Each end of a steadying bar above a shower screen needs a holder on the tiled wall. The bar is a rectangular tube, 30 mm wide and 10 mm high, lying flat. It is 1,164 mm long between walls 1,200 mm apart, so each end finally stops 18 mm from its wall. Both holders are on the walls before the bar goes in, so the bar has to be entered between them and then locked. It passes on about 100 N, level and square to its length. The holder is in plain sight, in steam and cleaners. Two go into each of 20,000 sets: 40,000 a year.

At 40,000 a year, a visible block with a deep pocket suits die-cast zinc, buffed and chromed. It is 42 × 18 mm and stands 30 mm off the wall.

Fitting the bar sets the depth. The floor is 5 mm thick, so the pocket is 25 mm deep. Pushed home, the bar moves 13 mm past its final place, and its other end clears the opposite mouth by 1 mm. Drawn back, it sits 12 mm deep at both ends.

The pocket is 30.5 × 10.5 mm at its floor and widens by 1.2° a side to free the core; the outside has 0.7°. One countersunk 5 mm screw through the floor holds the socket, hidden by the bar. An M4 set screw 24 mm from the wall meets the middle of the bar's entry. It goes through the narrow side, where the wall is over 5 mm thick and gives the thread enough length.

The part in FreeCAD (millimetres):

```python
"""Socket, drawn with its wall face on z = 0 and its mouth upward; on the wall, z is level and x is vertical."""

import math

import FreeCAD as App
import Part
from FreeCAD import Vector

CAST_R = 0.8  # inside corners of the castings
BAR_W = 30
BAR_H = 10
BAR_PLAY, BAR_ENTRY = 0.5, 12  # pushed home in one socket, the bar swings past the other's mouth
FITTING_H, SOCKET_L, SOCKET_FLOOR = 18, 30, 5
FITTING_W = 42
DRAFT = 0.7
POCKET_DRAFT = 1.2
DIE_R = 0.4
M4 = 4
ST5_CLEAR = 5.5
ST5_CSK = 10
SOCKET_SCREW = SOCKET_L - BAR_ENTRY / 2

Z = Vector(0, 0, 1)


def block(bottom_x, bottom_y, top_x, top_y, height):
    """A block with sloping sides, centred on the z axis and standing on z = 0."""
    wedge = Part.makeWedge(
        -bottom_x / 2, 0, -bottom_y / 2, -top_y / 2, -top_x / 2,
        bottom_x / 2, height, bottom_y / 2, top_y / 2, top_x / 2,
    )
    return wedge.rotated(Vector(0, 0, 0), Vector(1, 0, 0), 90)


def core(width, length, corner, depth, draft):
    """The steel that forms a pocket: its floor lies on z = 0, and it widens upward."""
    spread = depth * math.tan(math.radians(draft))
    inner_w = width - 2 * corner
    inner_l = length - 2 * corner
    across = block(width, inner_l, width + 2 * spread, inner_l, depth)
    along = block(inner_w, length, inner_w, length + 2 * spread, depth)

    # a quarter cone in each corner
    corners = []
    for sx, sy, angle in ((1, 1, 0), (-1, 1, 90), (-1, -1, 180), (1, -1, 270)):
        centre = Vector(sx * inner_w / 2, sy * inner_l / 2, 0)
        cone = Part.makeCone(corner, corner + spread, depth, centre, Z, 90)
        corners.append(cone.rotated(centre, Z, angle))

    steel = across.multiFuse([along] + corners).removeSplitter()
    floor = min(steel.Faces, key=lambda face: face.CenterOfMass.z)
    return steel.makeFillet(DIE_R, floor.Edges)


def socket_body():
    pocket = core(BAR_H + BAR_PLAY, BAR_W + BAR_PLAY, CAST_R, SOCKET_L, POCKET_DRAFT)
    # countersunk hole, with room for the screw head above the floor
    profile = Part.makePolygon(
        [
            Vector(0, 0, SOCKET_L),
            Vector(ST5_CSK / 2, 0, SOCKET_L),
            Vector(ST5_CSK / 2, 0, 0),
            Vector(ST5_CLEAR / 2, 0, -(ST5_CSK - ST5_CLEAR) / 2),
            Vector(ST5_CLEAR / 2, 0, -SOCKET_L),
            Vector(0, 0, -SOCKET_L),
            Vector(0, 0, SOCKET_L),
        ]
    )
    countersink = Part.Face(profile).revolve(Vector(0, 0, 0), Z, 360)

    narrowing = 2 * SOCKET_L * math.tan(math.radians(DRAFT))
    body = block(FITTING_H - narrowing, FITTING_W - narrowing, FITTING_H, FITTING_W, SOCKET_L)
    floor = Vector(0, 0, SOCKET_FLOOR)
    return body.cut(pocket.translated(floor)).cut(countersink.translated(floor))


# set screw
set_screw = Part.makeCylinder(M4 / 2, FITTING_W / 2, Vector(0, 0, SOCKET_SCREW), Vector(0, 1, 0))

result = socket_body().cut(set_screw).removeSplitter()
Part.show(result)
```
